At the tail of a robot joint, the harness comes out of a turning tube and goes to plugs on a fixed circuit board. Something must grip it there, so that twist and pull never reach the plugs. Distances run back from the board.

- Board: held down on three M3 standoffs on a 64 mm circle at 0°, 120° and 240°, with M3 × 12 screws; 4 to 5 mm of each should enter its standoff through the 1.6 mm board.
- Plugs stand at 26°, 57°, 60°, 139°, 170°, 207°, 221° and 300°.
- Tube: 10 mm, turning, ends at 12 mm; its rubber edge reaches 13.5 mm.
- Harness: 6.1 mm bundle on the axis, held by a 2.5 mm cable tie.
- Outer covers are screwed to this part with M3 at ±90°, 34.5 mm from the axis and 7.7 mm back.
- The whole joint passes a 71 mm bore at assembly.
- 50 a year.

A ring, spokes, posts and a hollowed saddle in one piece suit sintered PA12, which needs no tool and no supports.

Three 12 mm posts press the board onto its standoffs. The screw heads sit 6 mm above the board, so 12 − 6 − 1.6 = 4.4 mm of thread enters the standoff. The spokes are 4 mm wide and run 4 mm above the board, between the plugs.

The middle ring has a 12 mm bore, 1 mm clear of the turning tube all round. A small bridge starts at 14 mm, just past the tube's rubber edge, and carries the saddle on the axis. The saddle is hollowed to the bundle's radius, and its 3 mm waist keeps the tie from slipping off.

Two ears reach out to 34.5 mm and take brass M3 inserts for the covers. Braces run from the ears to the nearest posts, because a knock on the cover pushes them sideways. Everything stays within 70 mm diameter.

CAD program (CadQuery, mm):

```python
"""Small cable holder."""

import math
import cadquery as cq

SCREW_CLEAR, SCREW_BORE = 3.4, 6                # M3
SEAL_LIP = 1
WINDING_GAP = 1
COLUMNS_CIRCLE, COLUMNS_COUNT = 64, 3           # steel standoffs under board and cable holder
BOARD_STANDOFF = 12
PLATE_PAD = 4
PCB = 1.6
BOARD_D = 70
HOLDER_H = 12
HOLDER_SPOKE = 8
HOLDER_BAR = 4
HOLDER_POST = 8.4
HOLDER_SEAT = 6
HOLDER_RING, HOLDER_BRIDGE, HOLDER_TIE = 3, 2, 5.5          # the wall of its ring; the bridge over the edge sleeve; the cable tie behind the tube's tail

# The sizes of the small joint module, with its stations along the axis.
tube, hub_face = 10, 9
spline_back, spline_screw = -40.5, 3
shaft_seal, bearing = 3, 5
full_stack, end_turns = 13, 6
rear_spigot, rear_plate, head_standoff = 2, 5, 25
wall_front = spline_back - spline_screw - 0.5
shaft_seal_back = wall_front - shaft_seal
wall_back = shaft_seal_back - SEAL_LIP - bearing
stack_front = wall_back - WINDING_GAP - end_turns
housing_back = stack_front - full_stack - end_turns - WINDING_GAP - rear_spigot
flange_back = housing_back - rear_plate
plate_front = flange_back - head_standoff
board_front = plate_front - PLATE_PAD - BOARD_STANDOFF
board_back = board_front - PCB

FLANGE_H = 10
FLANGE_FACE = 74
RING_FACE = FLANGE_FACE - FLANGE_H - hub_face
INSERT_D = 4
HOLDER_Z, HOLDER_EAR = -82.3, 34.5                                               # the ears pass the 71 mm bore
BUNDLE = 6.1
TIE_THICK = 1
SADDLE_FACE, SADDLE_THICK, SADDLE_WAIST, SADDLE_CAP = 2.2, 3.5, 3, 1.5          # the saddle that a tie draws the bundle onto


def saddle(root, tie):
    """A post beside the axis, hollowed for the bundle, with a waist that keeps the cable tie."""
    low, high = tie - SADDLE_WAIST / 2, tie + SADDLE_WAIST / 2
    hollow = math.sqrt((BUNDLE / 2) ** 2 - SADDLE_FACE ** 2)
    part = cq.Workplane("XY")
    for start, end, wider in ((root, low, TIE_THICK), (low, high, 0), (high, high + SADDLE_CAP, TIE_THICK)):
        half = BUNDLE / 2 + wider
        part = part.union(
            cq.Workplane("XY", origin=(0, 0, start))
            .moveTo(SADDLE_FACE, -half)
            .lineTo(SADDLE_THICK, -half)
            .threePointArc((SADDLE_THICK + half, 0), (SADDLE_THICK, half))
            .lineTo(SADDLE_FACE, half)
            .lineTo(SADDLE_FACE, hollow)
            .threePointArc((BUNDLE / 2, 0), (SADDLE_FACE, -hollow))
            .close()
            .extrude(end - start)
        )
    return part


post_radius, bore, waist = COLUMNS_CIRCLE / 2, tube / 2 + 1, HOLDER_H + HOLDER_TIE - SADDLE_WAIST / 2
hub = bore + HOLDER_RING
columns = [
    (post_radius * math.cos(2 * math.pi * k / COLUMNS_COUNT), post_radius * math.sin(2 * math.pi * k / COLUMNS_COUNT))
    for k in range(COLUMNS_COUNT)
]

# Ring, spokes and ears
ear = HOLDER_EAR - HOLDER_SPOKE / 2
outline = (
    cq.Sketch()
    .circle(hub)
    .parray(post_radius / 2, 0, 360, COLUMNS_COUNT)
    .rect(post_radius, HOLDER_BAR)
    .reset()
    .rect(HOLDER_BAR, 2 * HOLDER_EAR)
    .push([(0, ear), (0, -ear)])
    .rect(HOLDER_SPOKE, HOLDER_SPOKE)
    .reset()
)
for side, (x, y) in zip((1, -1), columns[1:]):
    dx, dy = -x, side * ear - y
    outline = (
        outline.push([(x + dx / 2, y + dy / 2)])
        .slot(math.hypot(dx, dy), HOLDER_BAR, angle=math.degrees(math.atan2(dy, dx)))
        .reset()
    )
outline = outline.circle(bore, mode="s").clean()

part = (
    cq.Workplane("XY", origin=(0, 0, HOLDER_H - HOLDER_SPOKE))
    .placeSketch(outline)
    .extrude(HOLDER_SPOKE)
)

# Posts, trimmed to the board's edge
part = part.union(cq.Workplane("XY").pushPoints(columns).circle(HOLDER_POST / 2).extrude(HOLDER_H))
part = part.intersect(cq.Workplane("XY").circle(BOARD_D / 2).extrude(HOLDER_H))

# Screw holes and their open seats
part = part.cut(cq.Workplane("XY").pushPoints(columns).circle(SCREW_CLEAR / 2).extrude(HOLDER_H))
part = part.cut(
    cq.Workplane("XY", origin=(0, 0, HOLDER_SEAT))
    .polarArray(post_radius + 2, 0, 360, COLUMNS_COUNT)
    .slot2D(4 + SCREW_BORE, SCREW_BORE)
    .extrude(HOLDER_H)
)

# Bridge and saddle
bridge = (
    cq.Workplane("XZ")
    .polyline([
        (bore, HOLDER_H), (hub + HOLDER_SPOKE, HOLDER_H), (hub, waist), (BUNDLE / 2 + 1, waist),
        (BUNDLE / 2 + 1, waist - HOLDER_BRIDGE), (bore, waist - HOLDER_BRIDGE),
    ])
    .close()
    .extrude(HOLDER_BAR / 2, both=True)
)
part = part.union(bridge).union(saddle(waist - HOLDER_BRIDGE, HOLDER_H + HOLDER_TIE))

# Holes in the ears for the threaded bushes
ear_hole = (
    cq.Workplane("XZ", origin=(0, HOLDER_EAR, RING_FACE + board_back - HOLDER_Z))
    .circle(INSERT_D / 2)
    .extrude(7)
)
part = part.cut(ear_hole).cut(ear_hole.mirror("XZ"))

result = part
```
